- This crossbar ties the top of a spool frame to two arms on a moving tower.
- Datum: the frame's top plane and its middle.
- Below: two frame bars, 20 mm wide, with 6.2 mm slots for M4 nuts. They run square to the crossbar, centred 160 mm either side of the middle.
- Above: two arms, 30 mm wide, with 8.2 mm slots for M6 nuts on their undersides. These lie 30 mm over the datum plane and 375 mm either side of the middle.
- The frame is screwed on from above and the arms from below.
- Load: about 100 N along the crossbar when the tower hits its end stop.
- Dry indoor air. Two a year.

The 30 mm between the frame and the arms sets the height, and 30 x 30 mm slotted 6063 profile fills it exactly. The bar is sawn to 780 mm, which carries it 15 mm past the centre of each arm, so the whole width of the arm bears on it.

Four holes go straight through from top to bottom. Two of 4.5 mm lie 160 mm either side of the middle, for the frame. Their M4 heads, 7 mm across, drop through the 8.2 mm slot mouth and seat on the slot's floor, so nothing stands proud. Two of 6.6 mm lie 15 mm from the ends, for the M6 screws that go up into the arms. There the heads need wide washers to bridge the lower slot.

A simple drill jig places all four.

The model, in build123d:

```python
"""Frame stay: it runs along z from one end at z = 0, centred on the z axis, with its top toward +y.

The frame's top plane is y = -15, and the frame's middle is z = 390.
"""

import functools
from build123d import *

CELL, SMALL_CELL = 30, 20
SLOT = CELL / 2  # from a profile's edge to its first slot
SERIES = {
    CELL: dict(mouth=8.2, lip=2.1, room=16.5, upright=5.4, floor=9.2, depth=9, core=6.8, corner=2),
    SMALL_CELL: dict(mouth=6.2, lip=1.6, room=10.6, upright=3.7, floor=5.8, depth=6.1, core=4.2, corner=1.5),
}
POST = 2 * CELL
WEB = 3  # only for a profile of 2 x 3 cells; not used in this bar
CORE_THREAD = 24  # tapped depth in a profile's end
CLEAR = {4: 4.5, 5: 5.5, 6: 6.6, 8: 9, 10: 11, 14: 15}
BAY_Y = 360
CREEL_BAR = 300
CREEL_Y = (CREEL_BAR + SMALL_CELL) / 2
STAY_L = 2 * BAY_Y + POST
X, Y, Z = Vector(1, 0, 0), Vector(0, 1, 0), Vector(0, 0, 1)
BOTH = (-1, 1)


def at(origin, z=Z, x=None):
    """A place with its own z, and its own x if that matters."""
    z = Vector(z)
    return Plane(origin=origin, x_dir=x or (Y if abs(z.X) > 0.9 else X), z_dir=z).location


def on_face(points, height):
    return [(x, y, height) for x, y in points]


def row(count, pitch):
    return [(k - (count - 1) / 2) * pitch for k in range(count)]


def cores(nx, ny, cell=CELL):
    return [(x, y) for x in row(nx, cell) for y in row(ny, cell)]


@functools.cache
def profile_section(nx, ny, cell=CELL):
    """Slotted profile of nx by ny cells: a slot to each outer cell face, a core in each cell, a void between the cells."""
    s = SERIES[cell]
    half = [(s["mouth"] / 2, -1), (s["mouth"] / 2, s["lip"]), (s["room"] / 2, s["lip"]), (s["room"] / 2, s["upright"]), (s["floor"] / 2, s["depth"])]
    narrow, wide = (cell - s["room"]) / 2 - 2, s["depth"]
    with BuildSketch(mode=Mode.PRIVATE) as section:
        RectangleRounded(nx * cell, ny * cell, s["corner"])
        for turn, along, across in ((0, nx, ny), (90, ny, nx), (180, nx, ny), (270, ny, nx)):
            with Locations([Rot(0, 0, turn) * Pos(u, -across * cell / 2) for u in row(along, cell)]):
                Polygon(*half, *[(-u, v) for u, v in reversed(half)], align=None, mode=Mode.SUBTRACT)
        for turn, along, across in ((0, nx, ny), (90, ny, nx)):
            face = across * cell / 2
            end = [(wide, face - wide - 1.5), (narrow, face - narrow - 1.5), (narrow, face - s["lip"])]
            end += [(-u, v) for u, v in reversed(end)]
            for u in row(along - 1, cell):
                with Locations(Rot(0, 0, turn) * Pos(u, 0)):
                    Polygon(*end, *[(-a, -b) for a, b in end], align=None, mode=Mode.SUBTRACT)
        if (nx, ny) == (2, 3):
            with GridLocations(cell, 0, 2, 1):
                Rectangle(WEB, 2 * cell)
            with GridLocations(0, 2 * cell, 1, 2):
                Rectangle(cell, WEB)
        with Locations(cores(nx, ny, cell)):
            Circle(s["core"] / 2, mode=Mode.SUBTRACT)
    return section.sketch


def profile(nx, ny, length, cell=CELL, tapped=False):
    """A sawn length of profile along z; tapped: M8 in every core, at both ends."""
    section = profile_section(nx, ny, cell)
    with BuildPart(mode=Mode.PRIVATE) as bar:
        extrude(section, amount=length, dir=Z)
        if tapped:
            with Locations(on_face(cores(nx, ny), 0) + on_face(cores(nx, ny), length)):
                Cylinder(4, 2 * CORE_THREAD, mode=Mode.SUBTRACT)
    return bar.part


bar = profile(1, 1, STAY_L)
with BuildPart() as stay:
    add(bar)
    with Locations([at((0, SLOT, STAY_L / 2 + s * CREEL_Y), Y) for s in BOTH]):
        Hole(CLEAR[4] / 2)
    with Locations([at((0, SLOT, z), Y) for z in (SLOT, STAY_L - SLOT)]):
        Hole(CLEAR[6] / 2)

result = stay.part
```
